An incubator opening inside a gas-tight workspace is closed by two sliding doors. This is the rear one, farther from the operator's arm. Datum: the foot of the far jamb; x runs toward the operator, z up.

- The opening is 398 mm wide and 540 mm high.
- The door runs in 5.6 mm wide grooves. The lower groove has its floor at z = 2 and its rim at z = 5 mm. The upper one opens at z = 530 and ends at z = 538 mm.
- The front door covers x = 193 to 398 mm when shut. Its plane is 8.6 mm nearer the workspace, and it is 5 mm thick.
- A stop in the groove halts the door's leading edge at x = 353 mm.
- A bare hand must be able to move the door from either end of its travel, with at most 40 N.
- It lifts out without tools.
- Dishes should be visible through it.
- One side is at up to 60 °C. Cleaning is with mild disinfectant, never alcohol.
- 100 a year.

With the doors 8.6 mm apart, only 3.6 mm separates their faces. No knob fits there, so the grip is a 20 mm finger hole. It is 28 mm from the far edge. When the door meets its stop after 148 mm, the hole's edge is at x = 186 mm, still 7 mm short of the front door.

The door is 205 mm wide and overlaps the front one by 12 mm. Its height is 532 mm. Standing in the lower groove, it reaches 4 mm into the upper one and has 4 mm left to rise. Lifted, its lower edge is at 6 mm, 1 mm over the rim, and it swings out once the front door is off. That holds for a cool door. Warmed through by 40 K, it grows by 532 x 0.00007 x 40 K = 1.5 mm: it still slides freely, but has only 2.5 mm left to rise and stops 0.5 mm below the rim. The incubator must therefore cool before the door is lifted out.

Clear acrylic shows the dishes and, laser-cut from 5 mm sheet, needs no further shaping. It has 0.6 mm of play in the groove. The door weighs 6.4 N, so at a friction of 0.4 it slides with about 2.6 N.

CAD program (CadQuery, mm):

```python
"""Far side door, drawn flat: origin at the middle of its lower edge, x toward the operator, y up, z toward the workspace."""

import cadquery as cq

TRACK_BASE = 2
SLIDER_T = 5
SIDE_DOOR_W = 205
SLIDER_LIFT = 4
DRUM_H = 540


def slider(width, opening):
    """Lifted into its upper track, it swings out over the sill."""
    return cq.Workplane("XY").box(
        width, opening - 2 * TRACK_BASE - SLIDER_LIFT, SLIDER_T, centered=(True, False, True)
    )


door = (
    slider(SIDE_DOOR_W, DRUM_H)
    .faces(">Z")
    .workplane(origin=(0, 0, 0))
    .pushPoints([(28 - SIDE_DOOR_W / 2, 160)])
    .hole(20)  # finger hole
)

result = door
```
